This jaw hooks under a desktop 10 to 45 mm thick and is drawn up by a bolt, so that the desk is squeezed against a monitor arm's foot.

Datum: the bolt's upright axis and the underside of the foot's pad. The bolt is M8, fully threaded, and ends 1.5 mm above the datum. It turns but does not rise. The jaw slides in a channel 52.4 mm wide at its mouth and 50.6 mm at its roof, 46.5 mm up. At the roof the channel runs from 25.3 mm behind the bolt to 11.3 mm ahead, and a 45 degree haunch of 4.3 mm fills its rear top corner. A plate closes the channel ahead of a line 16.5 mm behind the bolt; its top, 4.5 mm up, is the lower stop. The pad reaches 68 mm ahead.

The bolt is tightened to 6 N m, about 3.75 kN. Misuse can bring 6.5 kN. We need 30,000 a year.

The jaw is a C bent from 50 × 5 mm flat bar. The bolt pulls 22.5 mm from the middle of its back, so with the direct pull 3.75 kN gives 420 MPa in the back and 6.5 kN about 730 MPa. The tight bends raise this to about 600 and 1,040 MPa on their inside. Soft steel would yield, so it is C45, bent soft with R3 inside, then hardened to 35 HRC, which yields near 890 MPa. Misuse therefore yields the skin inside the bends, but not the whole section: that takes 890 × 50 × 5² / 4, or 278 N m, and 6.5 kN brings 146 N m. Powder coat protects it.

The height follows from the two stops. At 60 mm overall and 50 mm inside, the opening runs from 8.5 mm, with the jaw at the roof, to 45.5 mm, with it on the plate. The outer bend of R8 clears the haunch.

The upper leg ends 11 mm ahead of the bolt and carries the M8 thread, which also lets the channel stop the jaw turning. The lower leg reaches 47 mm ahead, so the desk is squeezed under the pad and not only at its edge. Its front corners are rounded to R4.

The model, in CadQuery:

```python
"""Clamp jaw. Origin on the bolt's axis at the jaw's underside, the desk toward +y; the pad's underside lies 13.5 to 50.5 mm up, as the jaw travels."""

import cadquery as cq

JAW_T, JAW_W, JAW_BACK, JAW_REACH, JAW_R, JAW_CORNER = 5, 50, -25, 47, 3, 4
JAW_H = 60
JAW_TOP_REACH = 11

inner, big, under = JAW_BACK + JAW_T, JAW_R + JAW_T, JAW_H - JAW_T
side = [
    (JAW_REACH, 0),
    (JAW_BACK, 0),
    (JAW_BACK, JAW_H),
    (JAW_TOP_REACH, JAW_H),
    (JAW_TOP_REACH, under),
    (inner, under),
    (inner, JAW_T),
    (JAW_REACH, JAW_T),
]

jaw = cq.Workplane("YZ").polyline(side).close().extrude(JAW_W / 2, both=True)
jaw = jaw.edges("|X").edges(">>Y[1]").fillet(JAW_R)
jaw = jaw.edges("|X").edges("<Y").fillet(big)
jaw = jaw.edges("|Z and >Y").fillet(JAW_CORNER)
jaw = jaw.faces(">Z").workplane(origin=(0, 0, JAW_H)).hole(8, JAW_T)  # the draw bolt's thread

result = jaw
```
